Design the seat of the lift gearmotor at the top of a patient-lifting column. The datum is the lift screw's axis, at the top of the posts.

- Below: four posts, 14 mm across and 66 mm high, at (±42, ±18). M6×80 screws pass down through them into a tapped plate 10 mm thick.
- Above: the gearmotor, 2.2 kg and 180 mm tall. It has a 40 mm pilot 3 mm high, four M5 threads 12 mm deep on a 52 mm circle at 45°, and a body 60 mm square.
- A 30 mm coupling turns on the axis, with its top 6 mm below the datum.
- Peak torque: 6 N·m.
- Room: x ±125, y −50 to +48.
- Dry, inside a closed column; 100 a year.

The motor has to be screwed on from below and the posts from above, so the two sets of screws must not block each other. The posts' M6 heads begin at x = 37, which is 7 mm outside the motor's body. That makes the plate wider than deep: 108 × 58 mm, with at least 10.6 mm from each hole's centre to the edge.

The thickness is 6 mm. It takes in the whole 3 mm pilot, lets an M5×16 screw reach 10 mm into the motor's 12 mm threads, and leaves 8 mm of an M6×80 for the plate under the posts. The pilot hole is 40.3 mm.

Strength does not decide: 6 N·m on posts 45.7 mm from the axis is 33 N each. Laser-cut S235, drilled and zinc plated, is enough for a flat part inside the column.

The model, in CadQuery:

```python
"""Motor plate."""

import cadquery as cq

MOTOR_POSTS = [(x, y) for x in (-42, 42) for y in (-18, 18)]
MOTOR_PLATE_T = 6
LIFT_MOTOR_CIRCLE = 52
METRIC = {3: (0.5, 3.4, 5.5, 2.5), 4: (0.7, 4.5, 7, 3), 5: (0.8, 5.5, 8.5, 4), 6: (1, 6.6, 10, 5), 8: (1.25, 9, 13, 6), 10: (1.5, 11, 16, 8)}

plate = (
    cq.Workplane("XY")
    .rect(108, 58)
    .extrude(MOTOR_PLATE_T)
    .edges("|Z")
    .fillet(5)
)
top = cq.Plane(origin=(0, 0, MOTOR_PLATE_T))

plate = plate.copyWorkplane(cq.Workplane(top)).hole(40.3)
plate = (
    plate.copyWorkplane(cq.Workplane(top))
    .polarArray(LIFT_MOTOR_CIRCLE / 2, 45, 360, 4)
    .hole(METRIC[5][1])
)
plate = (
    plate.copyWorkplane(cq.Workplane(top))
    .pushPoints(MOTOR_POSTS)
    .hole(METRIC[6][1])
)

result = plate
```
